Air valves sit inside a robot's column shroud, and a fitter reaches them through an opening that this panel closes. The opening is 253 x 423 mm with 4 mm corners, in 1.5 mm sheet. A frame behind it gives the panel its seat and leaves 230 x 388 mm clear. Measured from the opening's centre, the frame has M4 threads at (±90, −202) mm. Two bought snap-in slide latches, with necks of 23 x 41 mm, sit at (±80, 168) mm and catch behind the frame's upper edge. They grip 1.5 mm sheet. The panel should lie flush, in a dusty hall with occasional splashes. Make 600 a year.

The latches and the flush fit both call for 1.5 mm sheet, so the panel is plain DC01 with no bends. The frame behind it keeps it flat.

It measures 250 x 420 mm, which leaves an even 1.5 mm gap for coating and for the shroud's tolerance. The 3 mm corners follow the opening. At the sides it overlaps the frame by 10 mm, and at top and bottom by 16 mm.

Two cut-outs are for the latches. At 23 x 41 mm, the same as the necks, about 0.08 mm of powder on each edge would leave them some 0.16 mm too small. So they are cut 23.4 x 41.4 mm, which leaves about 0.1 mm of play on each side after coating. Two 4.5 mm holes at the lower edge take the M4 screws, 8 mm from the edge. The screws hold the bottom and the latches the top, so no hinge is needed and the panel lifts right away from the valves.

Laser cutting makes every opening in one set-up. The edges are broken for the fitter's hands before powder coating.

The model, in build123d:

```python
"""Door."""

import math
from build123d import *

CLEARANCE = {2: 2.4, 3: 3.4, 4: 4.5, 5: 5.5, 6: 6.6, 8: 9, 10: 11, 12: 13.5}
SHEET = 1.5
DOOR = (250, 420)
DOOR_SCREWS = ((-90, -202), (90, -202))
LATCH, LATCHES = (28, 46), ((-80, 168), (80, 168))
LATCH_PLAY = 0.2  # on each side of a latch's neck, before powder coating


def corners(points):
    """The plain corners of an outline; a third number on a point is its chamfer."""
    out = []
    for before, point, after in zip([points[-1], *points], points, [*points[1:], points[0]]):
        if len(point) == 2:
            out.append(point)
            continue
        for other in (before, after):
            share = point[2] / math.dist(point[:2], other[:2])
            out.append(tuple(p + (o - p) * share for p, o in zip(point[:2], other)))
    return [p for p, q in zip(out, [*out[1:], out[0]]) if math.dist(p, q) > 1e-6]


def half_section(points):
    """The sketch of a turned shape, from (radius, z) points."""
    return Face(Wire.make_polygon([(r, 0, z) for r, z in corners(points)]))


def slab(width, height, radius=0, at=(0, 0)):
    """The sketch of a rectangle, with round corners if it has a radius."""
    face = Face.make_rect(width, height)
    return Pos(*at) * (face.fillet_2d(radius, face.vertices()) if radius else face)


def disc(diameter, at=(0, 0)):
    return Pos(*at) * Face(Wire.make_circle(diameter / 2))


def pierced(outline, *openings):
    return outline.cut(*openings).faces()[0]


def drill(patterns):
    """Cuts patterns of holes into the piece that is being built."""
    for h in patterns:
        r = h.d / 2
        mouth = [(r, 0)]
        if h.tap:
            mouth = [(r, -h.thread), (h.tap / 2, -h.thread), (h.tap / 2, 0)]
        if h.counterbore:
            mouth = [(r, -h.counterbore[1]), (h.counterbore[0] / 2, -h.counterbore[1]), (h.counterbore[0] / 2, 0)]
        if h.countersink:
            mouth = [(r, r - h.countersink / 2), (h.countersink / 2 + 0.2, 0)]
        point = 0 if h.flat else r / math.tan(math.radians(h.point / 2))
        section = half_section([(0, -h.depth - point), (r, -h.depth), *mouth[:-1], (mouth[-1][0], 0.2), (0, 0.2)])
        cutter = Solid.revolve(section, 360, Axis.Z)
        add([place * cutter for place in h.places], mode=Mode.SUBTRACT, clean=False)


def latch_cutout(at=(0, 0)):
    return slab(LATCH[0] - 5 + 2 * LATCH_PLAY, LATCH[1] - 5 + 2 * LATCH_PLAY, 1, at)


def door_sketch():
    return pierced(slab(*DOOR, 3), *(latch_cutout(at) for at in LATCHES), *(disc(CLEARANCE[4], at) for at in DOOR_SCREWS))


sketch = door_sketch()
thickness = SHEET
patterns = ()

with BuildPart() as piece:
    extrude(sketch, thickness, dir=(0, 0, 1))
    drill(patterns)

result = piece.part
```
